People lean on the door of a machine cabinet. The door is one flat 1.5 mm sheet, 556 wide and 903 high, and would drum and bow by itself. One stiffener a door is wanted, 300 a year.

Datum: the door's inner face, hinge side to the right, lower edge at z = 0.

- The door's outside stays smooth.
- When the door shuts, the stiffener passes a frame whose opening starts 11 inside the door's left, lower and right edges and ends 11 below its top.
- The door's upper left corner is cut off; the full height begins 230 from the left edge.
- Catches sit 44 from the left edge, and hinge plates take up the last 30 at the right.
- Depth free behind the door: 40.
- Load: a push of 200 N at mid-height, with less than 2 mm of bow.

A hat section puts metal away from the sheet and has two flanges to fix it by. It is folded from 1.5 mm DC01 like the door: 21.5 deep, with a 43 mm crown and 90 mm over the flanges. Each flange has about 22 mm of flat, enough for a row of spot welds. With a broad flat copper electrode on the door's outside they leave only faint marks there, which are dressed before painting.

Its second moment is about 15,500 mm⁴. The door bears on the frame above and below the opening, 881 mm apart. Over that span, 200 N in the middle bows the rib by 200 x 881³ / (48 x 205,000 x 15,500) = 0.9 mm, with about 32 MPa in the crown. The 20 mm of bare sheet beyond each end add less than 0.1 mm. The door's sheet helps further.

The length leaves some 31 mm to the door's edges at each end, so the rib clears the frame by about 20. At 90 mm wide it also fits between the cut-off corner and the hinges, at full height.

CAD program (FreeCAD, mm):

```python
"""Door rib. Hat section, spot welded inside the door.
z = 0 is the rib's lower end, 31 above the door's lower edge; x = 0 is its middle, 316 from the door's left edge. The flanges lie on the door's inner face at y = 0, and the crown points along -y, into the cabinet."""

import math
import FreeCAD as App
import Part
from FreeCAD import Vector

Z = Vector(0, 0, 1)
SHEET = 1.5
DOOR_FOOT = 228
DOOR_TOP = 1139


def folded(points, thick, long):
    """Sheet folded to an open section, drawn along z. The metal lies left of the points; the bend radius is one thickness."""
    corners = [Vector(*p) for p in points]
    ways = [(b - a).normalize() for a, b in zip(corners, corners[1:])]
    normals = [Z.cross(w) for w in ways]
    mitres = [normals[0], *((m + n) * (1 / (1 + m.dot(n))) for m, n in zip(normals, normals[1:])), normals[-1]]
    inner = [p + m * thick for p, m in zip(corners, mitres)]

    outline = [(corners[0], 0)]
    back = [(inner[0], 0)]
    for k, (a, b) in enumerate(zip(ways, ways[1:]), 1):
        left = a.cross(b).z > 0
        outline.append((corners[k], thick * (2 if left else 1)))
        back.append((inner[k], thick * (1 if left else 2)))
    outline.append((corners[-1], 0))
    back.append((inner[-1], 0))
    outline += back[::-1]

    edges = []
    first = last = outline[0][0]
    for k, (point, radius) in enumerate(outline[1:], 1):
        if radius == 0:
            edges.append(Part.LineSegment(last, point).toShape())
            last = point
            continue
        u = (outline[k - 1][0] - point).normalize()
        v = (outline[k + 1][0] - point).normalize()
        half = u.getAngle(v) / 2
        reach = radius / math.tan(half)
        start, end = point + u * reach, point + v * reach
        middle = point + (u + v).normalize() * (radius / math.sin(half) - radius)
        edges.append(Part.LineSegment(last, start).toShape())
        edges.append(Part.Arc(start, middle, end).toShape())
        last = end
    edges.append(Part.LineSegment(last, first).toShape())
    return Part.Face(Part.Wire(edges)).extrude(Z * long)


part = folded([(45, 0), (20, 0), (20, -20), (-20, -20), (-20, 0), (-45, 0)], SHEET, DOOR_TOP - DOOR_FOOT - 70)

result = part
Part.show(result)
```
